On top of a portable antenna mast, a flat arm carries the antennas. This part joins that arm to the mast's upper tube.

Datum: the tube's top end, on its axis. The tube is aluminium, 28 mm outside with a 2 mm wall, and may be glued. The arm's underside lies 18 mm above the datum. The arm is 12 thick, its end is a disc 39 across about the same axis, and it has two 4.5 mm holes, 11 mm either side of the axis, for M4 x 20 screws from above.

The hardest load is a sideways push of 16 N, 146 mm above the datum; beyond that the whole mast tips. The arm comes off for repair, the tube need not. Outdoor use in dry weather, 60 a year.

The part is a round cap that is glued over the tube and takes the arm's screws in its solid top. Turned 6061 suits it: outside and bore come from one chucking, so arm and mast line up.

The bore is 28.3 across, which leaves 0.15 a side for glue, and reaches 46 down the tube. At its mouth the push makes 16 N x 192 mm = 3.1 N m, which that length takes as a couple of roughly 100 N.

Above the tube 18 mm stay solid. The M4 threads are 10 deep and their core holes 14, so 4 mm of metal remain over the bore. The screws enter by 8. The outside is 38, just within the arm's disc, and gives the arm a wide seat: at 2 N m the harder-loaded screw pulls only about 64 N. The part is anodised black.

CAD program (CadQuery, mm):

```python
"""Head socket. z = 0 is its mouth, 46 mm below the tube's top end; HEAD_FROM and HEAD_TOP are heights above the ground."""

import cadquery as cq

THREAD_DEEP = 10
DRILL_DEEP = 14
UPPER_D = 28
HEAD_D = 38
HEAD_FROM = 1236
HEAD_TOP = 1300
HEAD_DEEP = 46
HEAD_SCREW_R = 11

SLEEVE_R = UPPER_D / 2 + 0.15
HEAD_L = HEAD_TOP - HEAD_FROM
HEAD_SCREWS = [(-HEAD_SCREW_R, 0), (HEAD_SCREW_R, 0)]

part = (
    cq.Workplane("XZ")
    .polyline([
        (SLEEVE_R + 0.5, 0),
        (HEAD_D / 2 - 1, 0),
        (HEAD_D / 2, 1),
        (HEAD_D / 2, HEAD_L),
        (0, HEAD_L),
        (0, HEAD_DEEP),
        (SLEEVE_R, HEAD_DEEP),
        (SLEEVE_R, 0.5),
    ])
    .close()
    .revolve(360, (0, 0, 0), (0, 1, 0))
)

# A blind thread under a seat, with the deeper core hole.
result = (
    part.faces(">Z")
    .workplane(origin=(0, 0, HEAD_L))
    .pushPoints(HEAD_SCREWS)
    .hole(4, THREAD_DEEP)
    .pushPoints(HEAD_SCREWS)
    .hole(4 - 0.7, DRILL_DEEP)
)
```
